Design the cover over each track motor of a small flying robot: 100 a year, used in dust and splashes, loaded only by hands and the rotors' air. Take x outward from the robot's centre, y lengthwise and heights from the ducts' top. The gearmotor, 25 mm in diameter but 23.8 over the 12 mm at its inner end, lies along x from 72 to 136, its axis 7.5 mm up. The drive housing behind it, from x 139 to 152, is 48 mm wide up to 15.5 mm and narrows to 24 mm at 23.5 mm. The track pod begins at x 152. At x 61 the cover meets the central roof, whose section is 40 mm wide at the foot, 38 at 14.5 mm and 12 at the top, 18.5 mm up. That roof is 0.8 mm thick, goes on afterwards, and wants a 1 mm gap for foam under a 4 mm lap. M2.5 threads lie level with the ducts' top at (120, ±23). Duct bores of 129.6 mm at (76, ±86) must stay open.

Flat facets carry the roof's section outward and up over the motor and the housing. The shape is hollow and cut by two ducts, so at this volume I print it in PA12 with 0.8 mm walls.

The sides are trimmed to the duct bores in short flats. The outer end stops at x 151.4, 0.6 mm from the pod. That end is open and would flap, so a rim 2 mm wide and 2.8 mm deep runs round it.

At the inner end, a 0.8 mm lip reaches 4 mm under the roof, set in by 1.8 mm: the roof's wall plus the foam's gap. The roof then holds this end down, so only two screws are needed, near the outer end. Each sits in a well with 1.6 mm of nylon under its head, so the screw clamps straight on to its thread and doesn't pull on the thin skin.

CAD program (build123d, mm):

```python
"""Shoulder cover. The ducts' top, from which the brief takes heights, lies at Z = 152.5 (TOP_Z)."""

import math
from build123d import *

POD_X = 160
POD_W = 16
POD_FACE = POD_W / 2
ROTOR_X, ROTOR_Y = 76, 86
PROP_D = 127
TIP_GAP = 1.3
BORE_R = PROP_D / 2 + TIP_GAP
WALL = 0.8
DUCT_Z, TOP_Z = 124.5, 152.5
SHOULDER_SCREW = (120, 23)
LID_SEAT = 1.6
ARM_X = 61
SEAM_GAP = 0.3
SEAM_LAP = 4
SEAL_FITTED = 1
ARM_SECTION = [(20, TOP_Z), (19, 167), (6, 171)]
SHOULDER_END = POD_X - POD_FACE - 0.6
SHOULDER_CORNERS = [
    *[(ARM_X + SEAM_GAP, y, z) for y, z in ARM_SECTION], (100, 6, 179), (109, 22, 177), (128, 32, 169.5), (135, 18, 181), (128, 29, TOP_Z),
    (SHOULDER_END, 28, TOP_Z), (SHOULDER_END, 31, 170.5), (SHOULDER_END, 27, 180), (SHOULDER_END, 8, 182),
]
TILT_Z = 222
CLEAR = {2: 2.4, 2.5: 2.9, 3: 3.4, 4: 4.5, 5: 5.5}
SIDES = (1, -1)


def mirrored(*points, axis=0):
    """The points and their mirror images; one on the mirror plane stands once."""
    return [tuple(v * way if k == axis else v for k, v in enumerate(p)) for p in points for way in (SIDES if p[axis] else (1,))]


def four(x, y):
    return [(x, y), (-x, y), (-x, -y), (x, -y)]


def polar(radius, angle):
    return radius * math.cos(math.radians(angle)), radius * math.sin(math.radians(angle))


ROTORS = four(ROTOR_X, ROTOR_Y)


def outline(half):
    """A polygon from its right half, given from the bottom up."""
    return Face(Wire.make_polygon([*half, *[(-x, y) for x, y in reversed(half) if x]]))


def rod(d, low, high, at=(0, 0), plane=Plane.XY):
    return Solid.make_cylinder(d / 2, abs(high - low), Plane(plane.from_local_coords((*at, min(low, high))), plane.x_dir, plane.z_dir))


def rods(d, low, high, spots, plane=Plane.XY):
    return [rod(d, low, high, at, plane) for at in spots]


def slab(face, low, high, plane=Plane.XY):
    return Solid.extrude(plane.offset(low).location * face, plane.z_dir * (high - low))


def faceted(corners, wall=0, open_to=()):
    """The convex body through the corners or, with a wall, the room inside it, which is open toward the given ways."""
    with BuildPart() as body:
        ConvexPolyhedron(corners)
    room = body.part.solid()
    for face in body.part.faces() if wall else []:
        if not any(face.normal_at().dot(Vector(way)) > 0.999 for way in open_to):
            room = room.split(Plane(face.center(), z_dir=face.normal_at()).offset(-wall), Keep.BOTTOM)
    return room


def bore_facets(more):
    """Sixteen-sided prisms round the robot's four duct bores, two of which trim this cover."""
    corner = (BORE_R + more) / math.cos(math.pi / 16)
    plan = Face(Wire.make_polygon([polar(corner, 22.5 * (k + 0.5)) for k in range(16)]))
    return [slab(Pos(*spot) * plan, DUCT_Z, TILT_Z) for spot in ROTORS]


LID_OPEN = [(0, 0, -1), (1, 0, 0), (-1, 0, 0)]


def lid(corners, screws):
    """A faceted cover that follows the ducts, with a well for each screw."""
    with BuildPart() as room:
        add(faceted(corners, WALL, LID_OPEN))
        add(bore_facets(WALL) + rods(7.2, TOP_Z, TILT_Z, screws), mode=Mode.SUBTRACT)
    with BuildPart() as cover:
        add(faceted(corners))
        add([*bore_facets(0), room.part], mode=Mode.SUBTRACT)
        add(rods(5.4, TOP_Z + LID_SEAT, TILT_Z, screws) + rods(CLEAR[2.5], TOP_Z, TILT_Z, screws), mode=Mode.SUBTRACT)
    return cover.part


def seam(inset):
    """The roof's section at the lap, seen along X and moved inward."""
    with BuildSketch() as section:
        add(outline([(ARM_SECTION[0][0], TOP_Z - 10), *ARM_SECTION]))
        offset(amount=-inset, kind=Kind.INTERSECTION)
        split(bisect_by=Plane.XZ.offset(-TOP_Z), keep=Keep.BOTTOM)
    return section.face()


def seam_band(outer, inner):
    with BuildSketch() as band:
        add(seam(outer))
        add(seam(inner), mode=Mode.SUBTRACT)
    return band.face()


corners = mirrored(*SHOULDER_CORNERS, axis=1)
with BuildPart() as rim:  # It stiffens the free end
    add(faceted(corners))
    add([faceted(corners, 2.8, LID_OPEN), *bore_facets(0)], mode=Mode.SUBTRACT)
    split(bisect_by=Plane.YZ.offset(SHOULDER_END - 2))
lip, root = WALL + SEAL_FITTED, ARM_X + SEAM_GAP
with BuildPart() as cover:
    add([lid(corners, mirrored(SHOULDER_SCREW, axis=1)), rim.part])
    # A lip reaches under the central roof
    add([slab(seam_band(WALL / 2, lip + WALL), root, root + WALL, Plane.YZ), slab(seam_band(lip, lip + WALL), ARM_X - SEAM_LAP, root, Plane.YZ)])

result = cover.part
```
